In a fire monitor's tilting barrel this hollow piece takes water from both ends of the tilt axis and sends it forward. From the point where that axis meets the barrel's line, two steel journals press 18 mm deep into 56 mm bores with their collars seated 57 mm out, a 10 mm tie rod passes between them, the barrel (65 mm bore) bolts on 142 mm forward by four M8 screws on a 68 mm square with a 76 mm spigot 9 mm deep, one collar clamps a worm wheel of 80 mm bore and 14 mm width on an 8 × 14 mm key sunk 4 mm, inside a guard of 94 mm bore, and the other retains a 4 mm cam with two flats 66 mm apart. It sees 1.6 MPa, 2.4 MPa on test, and 175 N·m through the key; 400 a year.

Crossing passages with a flange and two hubs would waste most of a milled block, and a die would not pay at 400 a year. So it is sand cast in A356, heat treated to T6, machined at the seats and lined with epoxy against the water.

The middle opens into a 76 mm chamber, wider than the 56 mm bores, so that the two streams have room to meet round the tie rod. The hub round it is 90 mm across, clear of the guard.

The forward leg has a 4.5 mm wall: 1.6 × 32.5 / 4.5 = 12 MPa, and 17 MPa on test, against about 165 MPa yield in T6. The flange for the barrel is 16 mm thick to give its M8 threads depth.

The cam's seat is 4.3 mm wide for 4 mm sheet, so the journal always seats on the hub and not on the cam.

The keyway is the weak place. At 175 N·m the key presses on its wall with 87 MPa, just over the 85 MPa or so at which the alloy yields as cast, so an untreated wall may dent. That is why the casting is heat treated to T6, which lifts the yield to about 165 MPa, 1.9 times that pressure. It is treated before it is machined, so that the seats are cut true after any warping in the quench.

CAD program (CadQuery, mm):

```python
"""Tee."""

import cadquery as cq

BORE = 65
SEAT_D = 80
KEY_W, KEY_H, KEY_L, KEY_SUNK = 8, 7, 14, 4  # DIN 6885 B: square ends, so that it bears on the wheel's whole width
KEYWAY_L = KEY_L + KEY_W
WHEEL_W = 14
WHEEL_Y = 50
HUB_END, TEE_D, TEE_BORE, CAM_T, CAM_FLAT = WHEEL_Y + WHEEL_W / 2, 90, 76, 4, 33
TRUNNION_FIT = 56
ROOT_S = 142
ROOT_W = 86
ROOT_R = 10
ROOT_SCREWS = 68
TEE_FLANGE_T = 16
BARREL_D = 75
NOSE_D = 76
ROOT_SPIGOT = 9
DRAFT, STOCK, BLEND = 1.2, 2.5, 3  # of the sand castings: draft, machining stock and inside corners
SLIP = 0.05


def about_x(profile):
    """A solid turned about x, from (diameter, x) corners."""
    points = [(0, profile[0][1])] + [(x, -d / 2) for d, x in profile] + [(profile[-1][1], 0)]
    points[0] = (profile[0][1], 0)
    return cq.Workplane("XZ").polyline(points).close().revolve(360, (0, 0, 0), (1, 0, 0))


def about_y(profile):
    """A solid turned about y, from (diameter, y) corners."""
    points = [(0, profile[0][1])] + [(d / 2, y) for d, y in profile] + [(0, profile[-1][1])]
    return cq.Workplane("XY").polyline(points).close().revolve(360, (0, 0, 0), (0, 1, 0))


def cast_bar(start, end, side, corner):
    """Square with round corners, along x."""
    return (
        cq.Workplane("XY")
        .center((start + end) / 2, 0)
        .rect(end - start, side + 1)
        .extrude(side / 2, taper=DRAFT)
        .mirror("XY", union=True)
        .edges("|X")
        .filter(lambda edge: abs(edge.Center().z) > 1)
        .fillet(corner)
    )


def keyway():
    """The seat of the wheel's key in the hub, open toward -x."""
    return (
        cq.Workplane("YZ", origin=(KEY_SUNK - SEAT_D / 2, WHEEL_Y, 0))
        .slot2D(KEYWAY_L, KEY_W)
        .extrude(-2 * KEY_H)
    )


def both_ways(half):
    return [(d, -z) for d, z in half[::-1]] + half


WHEEL_SHOULDER, CAM_SHOULDER = HUB_END - WHEEL_W, HUB_END - CAM_T - 0.3  # the trunnion seats on the hub, whatever the cam's sheet measures
PILOT_D = SEAT_D - SLIP
TEE_OUT = [(PILOT_D - 1, -HUB_END), (PILOT_D, -HUB_END + 0.5), (PILOT_D, -CAM_SHOULDER), (TEE_D, -CAM_SHOULDER),
           (TEE_D, WHEEL_SHOULDER), (PILOT_D, WHEEL_SHOULDER), (PILOT_D, HUB_END - 0.5), (PILOT_D - 1, HUB_END)]
TEE_CHAMBER = [(TEE_BORE, 24), (TRUNNION_FIT - 5, 38)]
TEE_IN = both_ways([(TRUNNION_FIT, HUB_END - 0.5), (TRUNNION_FIT + 1, HUB_END)])
TEE_LEG = [(BARREL_D - 1, 0), (BARREL_D - 1, ROOT_S)]
TEE_LEG_IN = [(BORE, 0), (BORE, ROOT_S - ROOT_SPIGOT - 0.5), (NOSE_D, ROOT_S - ROOT_SPIGOT - 0.5), (NOSE_D, ROOT_S - 1), (NOSE_D + 2, ROOT_S)]


def tee_casting():
    """A356, heat treated to T6 before it is machined: as cast, the key may dent its keyway."""
    # the leg's inside corners, at the hub and at the flange
    corners = cq.selectors.BoxSelector(
        (20, -40, -40), (ROOT_S - TEE_FLANGE_T + 2, 40, 40), boundingbox=True
    )
    return (
        about_y(TEE_OUT)
        .union(about_x(TEE_LEG))
        .union(cast_bar(ROOT_S - TEE_FLANGE_T, ROOT_S + STOCK + 0.5, ROOT_W, ROOT_R))
        .edges(corners)
        .filter(lambda edge: edge.geomType() != "LINE")
        .fillet(BLEND)
    )


root = cq.Workplane("YZ", origin=(ROOT_S, 0, 0))
root_stock = root.rect(ROOT_W + 10, ROOT_W + 10).extrude(2 * STOCK)
root_screws = root.rarray(ROOT_SCREWS, ROOT_SCREWS, 2, 2).circle(4).extrude(-TEE_FLANGE_T)

# two flats drive the cam
cam_flats = (
    cq.Workplane("XY")
    .pushPoints([(side * (CAM_FLAT + 10), -(HUB_END + CAM_SHOULDER) / 2) for side in (-1, 1)])
    .box(20, HUB_END - CAM_SHOULDER, SEAT_D)
)

tee = (
    tee_casting()
    .cut(root_stock)
    .cut(root_screws)
    .cut(about_y(both_ways(TEE_CHAMBER)))
    .cut(about_y(TEE_IN))
    .cut(about_x(TEE_LEG_IN))
    .cut(keyway())
    .cut(cam_flats)
)

result = tee
```
